A cover on a child's prosthetic hand hides the cord adjusters. One fastener holds it shut, and parents or clinic staff must open it without a tool kit.

Measured from the floor of the round recess in the cover:
- The recess is 15 mm across at its floor, widens upward, and is 2.1 mm deep to the cover's crown. The cover falls away toward the elbow, and at that edge the recess is only about 1.2 mm deep.
- The cover is 1.2 mm thick there, with a 3.4 mm hole.
- Directly beneath it is an M3 threaded insert, 3 mm long.
- A coin 1.7 mm thick and 16 to 20 mm across must turn it, with about 0.2 N m.
- Nothing may stand above the crown or catch on a sleeve.
- It sees sweat and rain.
- 300 a year.

The fastener has to be wide enough for a coin yet stay inside a shallow recess. I turn it from stainless steel 303, mill the slot, then paint the head and leave the thread bare.

The head is 14 mm across and 2 mm high, so it sits 0.1 mm below the crown with 0.5 mm of room round it. Its upper edge is rounded at 1.1 mm. On the elbow side the head stands about 0.8 mm above the edge of the recess, but the rounding starts 0.9 mm above the floor, below that edge, so a sleeve meets a round there and no square corner. The coin slot is 2 mm wide, 1 mm deep and 10 mm long. It ends inside the flat of the head, so the rim stays whole and the coin can't slip out sideways.

Under the head, a plain neck of 2.3 mm runs for 1.2 mm, the thickness of the cover. The M3 thread begins where the insert does and reaches its far end. At 0.2 N m the neck sees 16 x 200 / (π x 2.3³) = 84 MPa in shear, which this steel bears: even annealed, it yields in shear only at about 110 MPa.

The thread is the reason for the steel. Inserts of this kind are usually brass, and in sweat a bare aluminium thread corrodes against brass and can seize, so that a coin no longer opens the cover. In steel the screw weighs about 2.4 g; 6061-T6 aluminium would save only 1.6 g of that.

The model, in FreeCAD:

```python
"""Dome screw, of stainless steel 303: an aluminium thread could seize in a brass insert."""

import FreeCAD as App
import Part
from FreeCAD import Vector

BUTTON_D = 14
BUTTON_H = 2
BUTTON_STUD = 4.2
BUTTON_EDGE = 1.1
BUTTON_NECK_D = 2.3
BUTTON_NECK_L = 1.2
COIN_SLOT_W, COIN_SLOT_DEEP, COIN_SLOT_L = 2, 1, 10

points = [(0, -BUTTON_STUD), (1.1, -BUTTON_STUD), (1.5, 0.4 - BUTTON_STUD), (1.5, -BUTTON_NECK_L), (BUTTON_NECK_D / 2, -BUTTON_NECK_L), (BUTTON_NECK_D / 2, 0),
          (BUTTON_D / 2, 0), (BUTTON_D / 2, BUTTON_H), (0, BUTTON_H), (0, -BUTTON_STUD)]  # M3
profile = Part.Face(Part.makePolygon([Vector(x, 0, z) for x, z in points]))
button = profile.revolve(Vector(0, 0, 0), Vector(0, 0, 1), 360)
rim = [e for e in button.Edges if isinstance(e.Curve, Part.Circle) and e.CenterOfMass.z > BUTTON_H - 0.01]
button = button.makeFillet(BUTTON_EDGE, rim)

r = COIN_SLOT_W / 2
x = COIN_SLOT_L / 2 - r
slot = Part.Wire([
    Part.LineSegment(Vector(-x, -r, BUTTON_H), Vector(x, -r, BUTTON_H)).toShape(),
    Part.Arc(Vector(x, -r, BUTTON_H), Vector(x + r, 0, BUTTON_H), Vector(x, r, BUTTON_H)).toShape(),
    Part.LineSegment(Vector(x, r, BUTTON_H), Vector(-x, r, BUTTON_H)).toShape(),
    Part.Arc(Vector(-x, r, BUTTON_H), Vector(-x - r, 0, BUTTON_H), Vector(-x, -r, BUTTON_H)).toShape(),
])
button = button.cut(Part.Face(slot).extrude(Vector(0, 0, -COIN_SLOT_DEEP)))

result = button
Part.show(result)
```
